A thin steel band, 16 mm wide, lies still along a cylinder while the slider passes under it. At the slider's middle the band must ride over something that turns with it, so that it isn't scratched or worn.

Take the pin's centre as datum. The pin is 3 mm in diameter, 14 mm long, of plain steel, and lies across the travel. The band's underside must be held 3 mm above it. The pocket in the aluminium slider is 9.8 mm long in the pin's direction and 8 mm wide, and its floor is 3.5 mm below the pin's centre.

The band presses down with about 1.4 N. The slider moves at up to 1,000 mm/s, and nobody will oil this spot. Yearly need: 10,000.

With 1.4 N on it, the roller needs no bearing. Acetal runs dry on a steel pin and won't mark the band, and at this size it is a simple moulding.

The band's height gives a diameter of 6 mm for a roller centred on its pin. But the band presses the roller down by the bore's play, (3.2 - 3) / 2 = 0.1 mm. A 6 mm roller would thus hold the band at 2.9 mm, 0.1 mm too low. So the diameter is 6.2 mm, which holds the band at 6.2 / 2 - 0.1 = 3 mm and leaves 3.5 - 3.1 - 0.1 = 0.3 mm to the pocket's floor. At 1,000 mm/s that means 1,000 / (π x 6.2) = 51 turns a second, light work at this load. The length is 9 mm, with 0.4 mm free at each end.

The bore is 3.2 mm at the middle and opens slightly toward both ends. I part the mould at mid-length, so the draft falls away both ways and leaves the roller 0.05 mm higher in radius there. The band thus rides on the middle. The rims are bevelled by 0.3 mm so that no edge digs into the steel.

The model, in CadQuery:

```python
"""Guide roller, drawn on end: z runs along the pin, from the roller's mid-length."""

import cadquery as cq

ROLLER_D = 6.2  # the band presses it down by the bore's play, 0.1
ROLLER_L = 9
AXLE_D = 3

r, bore, end = ROLLER_D / 2, AXLE_D / 2 + 0.1, ROLLER_L / 2
half = [(bore, 0), (r, 0), (r - 0.05, end - 0.3), (r - 0.35, end), (bore + 0.05, end)]  # crowned by its draft

roller = (
    cq.Workplane("XZ")
    .polyline(half)
    .close()
    .revolve(360, (0, 0), (0, 1))
    .mirror("XY", union=True)
)

result = roller
```
